- Holds the axle of a roller that presses on the back of a drive belt, in the printed wall of a robot arm. Two joints use the same part.
- Datum: the axle, where it meets the wall's inner face.
- Axle: an M8 screw that comes through the roller's bearings and a 2 mm spacer, with 9 to 11 mm left beyond them.
- Belt: its middle lies 9 mm in front of the face at the worse joint. It presses on the roller with up to 640 N, mostly sideways.
- The wall has a pocket 10 mm deep, reaching 10.2 mm to the loaded side of the axle, 12.7 mm to the other, 8.2 mm below and 17.2 mm above. Behind the axle its floor is 2 mm deeper, over 10 x 9 mm, for the screw's tip.
- One M4 screw, with a 12 mm washer under its head, comes through the wall from outside, 7.5 mm to the unloaded side and 11 mm above the axle, and reaches 8 mm into the pocket.
- 300 a year.

The axle stands out on one side only, so 640 N at 9 mm bends it with 5.8 N m. Plastic threads would not hold that. A steel block with a full M8 thread does, and the screw draws the spacer tight against it.

I make the block 10 mm thick, the pocket's full depth, so at least 9 mm of M8 thread engages and its face ends level with the wall. It measures 22.5 x 25 mm. The sideways load goes into the pocket's wall through the 25 mm side: 640 N over about 22 x 10 mm is 2.9 MPa, which the print bears. The M4 screw keeps the block from tipping out of the pocket: 640 N acts 14 mm from the middle of that side, which makes 9.0 N m, and the screw pulls about 15 mm from where the block's loaded edge bears on the pocket's floor. That is 600 N, which an M4 in steel bears easily, and 6 MPa under its washer, which the print bears too.

At least 4 mm of steel stays round the M8 thread and 3 mm round the M4. The corners are rounded 1.5 mm.

Both joints take the same flat shape, laser-cut from mild steel, drilled and tapped in a jig, then blackened.

The model, in CadQuery:

```python
"""Idler carrier."""

import cadquery as cq

IDLER_DROP = 11
CARRIER_T, CARRIER_EDGES, CARRIER_ENDS, CARRIER_LOCK = 10, (-8, 17), (-10, 12.5), 7.5  # steel carriers, about their axles: foot, top

foot, top = CARRIER_EDGES
left, right = CARRIER_ENDS

carrier = (
    cq.Workplane("XY", origin=(left, foot, 0))
    .box(right - left, top - foot, CARRIER_T, centered=False)
    .edges("|Z")
    .fillet(1.5)
)
carrier = carrier.cut(cq.Workplane("XY").circle(8 / 2).extrude(CARRIER_T))  # M8
carrier = carrier.cut(
    cq.Workplane("XY").center(CARRIER_LOCK, IDLER_DROP).circle(4 / 2).extrude(CARRIER_T)
)  # M4

result = carrier
```
